Two of these rods keep a lifting slide straight beside its air cylinder; we need 1,000 a year. All heights are below the rod's top end, with the slide down.

The top stands 2 mm deep in a yoke's pocket, 10.2 × 8.2 mm, which must keep the rod from turning while an M4 screw is driven 8.4 mm into it. A wiper's lip touches the rod from 5 mm down. Two PTFE-lined bushes with a 10 mm bore fill the length from 8.2 to 38.2 mm. The slide rises 30 mm, and the bushes should stay filled. A mounting plate closes the guide bore 71 mm down. Allow another 1.8 mm for the slide's dip at a hard stop.

Take 0.45 N m of bending on one rod in normal running. Card dust, some damp.

The length is boxed in from both sides. At full rise the bushes reach 68.2 mm below the top, and at a hard stop the rod must stay short of 69.2 mm. I make it 68.5 mm, which leaves 0.7 mm over the plate. The chamfer on its lower end starts at 67.9 mm; at full rise the lower bush's own 0.3 mm chamfer starts there too, so the bearing length is just filled.

The flats are caught in the same way. They key the rod in its pocket, 8 mm apart, but must not reach the wiper, which comes up to 3.2 mm at a hard stop. At 2.5 mm long they stay 0.7 mm clear.

Bending in normal running is no issue: 450 N mm / 79 mm³ across the flats is under 6 MPa. Wear matters more, so the rod is 420 stainless, which resists damp and can be hardened. The ends are turned, the top tapped M4 and the flats milled; then the running length is induction hardened and ground centreless to 9.95 mm. Chamfers of 0.6 mm lead the ends past wiper and bushes.

CAD program (build123d, mm):

```python
"""Guide rod. Its lower end is at z = 0; the top end, from which the brief measures down, is at z = 68.5."""

from math import radians, tan
from build123d import *

TAP_DRILL = {3: 2.5, 4: 3.3, 5: 4.2}
DRILL_POINT = 140
EDGE = 0.3  # broken edges and mouths
RUN_PLAY = 0.05
GUIDE_D = 10
GUIDE_FLATS = 8
GUIDE_L, GUIDE_FLATS_L = 68.5, 2.5  # at a hard stop the rod's end stays off the mounting plate and its flats stay above the wiper
M4_THREAD, M4_DRILL = 9.8, 12.5


def half_section(*points, plane=Plane.XZ):
    """A profile of (radius, height) points, to be revolved."""
    with BuildSketch(plane) as profile:
        Polygon(*points, align=None)
    return profile.sketch


def point_length(d):
    return d / 2 / tan(radians(DRILL_POINT / 2))


def blind_hole(d, depth, core, core_depth):
    """Cutter for a hole down from z = 0: a broken mouth, a threaded or reamed part, then the drill's hole and point."""
    with BuildPart() as hole:
        revolve(half_section((0, 0), (d / 2 + EDGE, 0), (d / 2, -EDGE), (d / 2, -depth), (core / 2, -depth),
                             (core / 2, -core_depth), (0, -core_depth - point_length(core))), Axis.Z)
    return hole.part


def tapped_hole(size, thread, drilled):
    return blind_hole(size, thread, TAP_DRILL[size], drilled)


UP = (Align.CENTER, Align.CENTER, Align.MIN)
DOWN = (Align.CENTER, Align.CENTER, Align.MAX)


def rod_flats(across, length, top):
    with BuildPart() as flats:
        with Locations(*[(0, s * (across + GUIDE_D) / 2, top) for s in (-1, 1)]):
            Box(GUIDE_D, GUIDE_D, length, align=DOWN)
    return flats.part


with BuildPart() as rod:
    Cylinder((GUIDE_D - RUN_PLAY) / 2, GUIDE_L, align=UP)
    chamfer(rod.edges().filter_by(GeomType.CIRCLE), 2 * EDGE)
    with Locations((0, 0, GUIDE_L)):
        add(tapped_hole(4, M4_THREAD, M4_DRILL), mode=Mode.SUBTRACT)
    add(rod_flats(GUIDE_FLATS, GUIDE_FLATS_L, GUIDE_L), mode=Mode.SUBTRACT)

result = rod.part
```
